This part holds a gearmotor above the floor plate of a small indoor robot. A belt runs from the motor down through the plate to a wheel.

- The motor comes screwed to a 3 mm plate, 62 mm wide and 40 high, with two M4 nuts 50 mm apart, level with the shaft. That plate lies against this part's front face.
- The shaft stands 60.4 mm above the floor plate. The 36 mm gearbox runs back from the front face, over the floor.
- The motor is lowered in from above, and its two screws are driven from behind.
- The belt is tensioned by moving the motor at least 2 mm up or down.
- The floor has two tapped M4 holes, 50 mm apart, 30 mm behind the front face.
- The belt pulls down with 100 N, 10 mm ahead of the front face.
- 60 a year.

An upright and a foot are all this needs, so I cut it by laser from 3 mm aluminium and fold it once. Sixty a year don't pay for a casting tool, and milling an angle from solid wastes most of the block.

The foot folds back under the motor, where the two floor holes are. The upright has a notch 40 mm wide, open at the top, so the 36 mm gearbox drops in with 2 mm to spare on each side. Beside the notch, two upright slots take the M4 screws. They let the motor move 2.6 mm up, and 2.4 mm down before the gearbox meets the notch.

The strips beside notch and slots are the weakest place: 62 - 40 - 9 = 13 mm of width in all. The belt's pull acts 11.5 mm from the sheet's middle, so 100 x 11.5 / 19.5 = 59 MPa, well below yield, even without help from the motor's plate.

The model, in CadQuery:

```python
"""Motor bracket."""

import cadquery as cq

CLEAR = {2.5: 2.9, 3: 3.4, 4: 4.5, 5: 5.5}  # ISO 273, medium
MOUNT_T, MOUNT_W, MOUNT_BOLTS, MOUNT_H, MOUNT_EAR, MOUNT_NOTCH = 3, 62, 50, 60, 12, 40
MOUNT_FOOT = 42
MOUNT_FOOT_BOLT = 30
TENSION = 6


def motor_bracket_sheet():
    """The upright stands along x, which points up; the foot folds in under the motor. x = 0 is 60 mm above the floor plate, 0.4 below the shaft's axis, and the front face is at z = 3."""
    t = MOUNT_T
    return (
        cq.Workplane("XZ")
        .moveTo(MOUNT_EAR, t)
        .lineTo(2 * t - MOUNT_H, t)
        .tangentArcPoint((-2 * t, -2 * t))
        .lineTo(-MOUNT_H, t - MOUNT_FOOT)
        .lineTo(t - MOUNT_H, t - MOUNT_FOOT)
        .lineTo(t - MOUNT_H, -t)
        .tangentArcPoint((t, t))
        .lineTo(MOUNT_EAR, 0)
        .close()
        .extrude(MOUNT_W / 2, both=True)
        # upright
        .copyWorkplane(cq.Workplane("XY"))
        .pushPoints([(MOUNT_EAR, 0)])
        .slot2D(2 * MOUNT_EAR + MOUNT_NOTCH, MOUNT_NOTCH)
        .cutThruAll()
        .edges("|Z and >X")
        .fillet(3)
        .copyWorkplane(cq.Workplane("XY"))
        .rarray(1, MOUNT_BOLTS, 1, 2)
        .slot2D(TENSION + CLEAR[4], CLEAR[4])  # the motor's plate slides up to tension the belt
        .cutThruAll()
        # foot
        .edges("|X and <Z")
        .fillet(3)
        .copyWorkplane(cq.Workplane("YZ"))
        .pushPoints([(s * MOUNT_BOLTS / 2, t - MOUNT_FOOT_BOLT) for s in (1, -1)])
        .circle(CLEAR[4] / 2)
        .cutThruAll()
    )


result = motor_bracket_sheet()
```
